The outer link of a toy-grabbing arm holds two servos, one for the elbow and one for the claw. The part wanted carries both and also forms the fixed finger that the claw closes against.

Datum: elbow axis, x towards the claw axis at (105,0), mm.

- Servos: cases 40 x 20, lengthwise on the x axis, spanning x = -10 to 30 and 75 to 115. They pass through the part, and their flanges lie on its inner face with M3 screws at 49 x 10 round each case's centre.
- A second plate is joined by M3 spacers at (0,±14.7) and (105,-14.7). It carries the elbow's far pivot, so alignment matters.
- Claw: two hooks, one on each side of the finger, with tips on a 122 radius. A 6.4 thick bar between them stops at (183.3,-7.9) when shut.
- Load: 14 N across the finger's end, either way.
- Indoors; 200 a year.

Servo mount and finger lie in one plane, so one flat piece can be both, with no joint at the finger's root. It is laser-cut from 3 mm 5052-H32, tumbled and anodised.

The servo windows are 40.3 x 20.3 and locate the cases. The spacer holes are 3.2, to keep the far pivot in line with the elbow shaft. A window between the servos takes out weight, and the lower edge is waisted.

The finger runs along the lower edge, from y = -19.5 up to -8.5 at the claw axis, and tapers to 3.6 deep. That keeps it about 3.7 mm under the claw's cross bar when the claw is shut. It ends 93 from the claw axis, inside the hook tips' 122 radius, so they close past its end.

With this taper the highest stress is 44 mm behind the load, where the finger is 7.2 deep: 14 × 44 × 6 / (3 × 7.2²) = 24 MPa. The tip is rounded to R1.8 for the toys' sake.

The part in build123d (millimetres):

```python
"""Jaw plate."""

from build123d import *

SHEET = 3
M3_CLEAR = 3.4
M3_CLOSE = 3.2
EDGE_R = 1
SERVO_L = 40
SERVO_W = 20
SERVO_SHAFT_IN = 10
FLANGE_PITCH = (49, 10)
SERVO_MID = SERVO_SHAFT_IN - SERVO_L / 2
SERVO_PLAY = 0.3  # the window locates the case
HUB_R = 20
FORE_L = 105
FORE_R, JAW_L, JAW_TIP_R, JAW_ROOT, JAW_FILLET = 19.5, 198, 1.8, -8.5, 3
WAIST_FROM, WAIST_AT, WAIST_Y, WAIST_TO = 15, 56, -12.5, 96
FORE_WINDOW = (38.5, 66.5, -6.5, 14)
FORE_STANDOFFS = [(0, 14.7), (0, -14.7), (FORE_L, -14.7)]


def nearest(vertices, *point):
    return vertices.sort_by_distance((*point, 0))[0]


def servo_seat():
    """Window and screw holes for a servo whose shaft stands at the origin."""
    with BuildSketch() as seat:
        with Locations((SERVO_MID, 0)):
            RectangleRounded(SERVO_L + SERVO_PLAY, SERVO_W + SERVO_PLAY, EDGE_R)
            with GridLocations(*FLANGE_PITCH, 2, 2):
                Circle(M3_CLEAR / 2)
    return seat.sketch


def forearm_blank():
    """The upper link between its axes, waisted underneath, with a window between the servos."""
    x0, x1, y0, y1 = FORE_WINDOW
    with BuildSketch() as blank:
        with BuildLine():
            Line((0, -FORE_R), (WAIST_FROM, -FORE_R))
            ThreePointArc((WAIST_FROM, -FORE_R), (WAIST_AT, WAIST_Y), (WAIST_TO, -FORE_R))
            Line((WAIST_TO, -FORE_R), (FORE_L, -FORE_R))
            ThreePointArc((FORE_L, -FORE_R), (FORE_L + FORE_R, 0), (FORE_L, FORE_R))
            Line((FORE_L, FORE_R), (0, FORE_R))
            ThreePointArc((0, FORE_R), (-FORE_R, 0), (0, -FORE_R))
        make_face()
        fillet([nearest(blank.vertices(), x, -FORE_R) for x in (WAIST_FROM, WAIST_TO)], HUB_R)
        with Locations(((x0 + x1) / 2, (y0 + y1) / 2)):
            RectangleRounded(x1 - x0, y1 - y0, SHEET, mode=Mode.SUBTRACT)
    return blank.sketch


root_x, tip_x = FORE_L + FORE_R, JAW_L - JAW_TIP_R
tip_top = 2 * JAW_TIP_R - FORE_R
with BuildPart() as plate:
    with BuildSketch() as outline:
        add(forearm_blank())
        with BuildLine():
            Polyline((tip_x, tip_top), (FORE_L, JAW_ROOT), (FORE_L, -FORE_R), (tip_x, -FORE_R))
            ThreePointArc((tip_x, -FORE_R), (JAW_L, JAW_TIP_R - FORE_R), (tip_x, tip_top))
        make_face()
        fillet(nearest(outline.vertices(), root_x - JAW_FILLET, JAW_ROOT), JAW_FILLET)
        with Locations(Rot(0, 0, 180), Pos(FORE_L, 0)):
            add(servo_seat(), mode=Mode.SUBTRACT)
        with Locations(FORE_STANDOFFS):
            Circle(M3_CLOSE / 2, mode=Mode.SUBTRACT)
    extrude(amount=SHEET)

result = plate.part
```
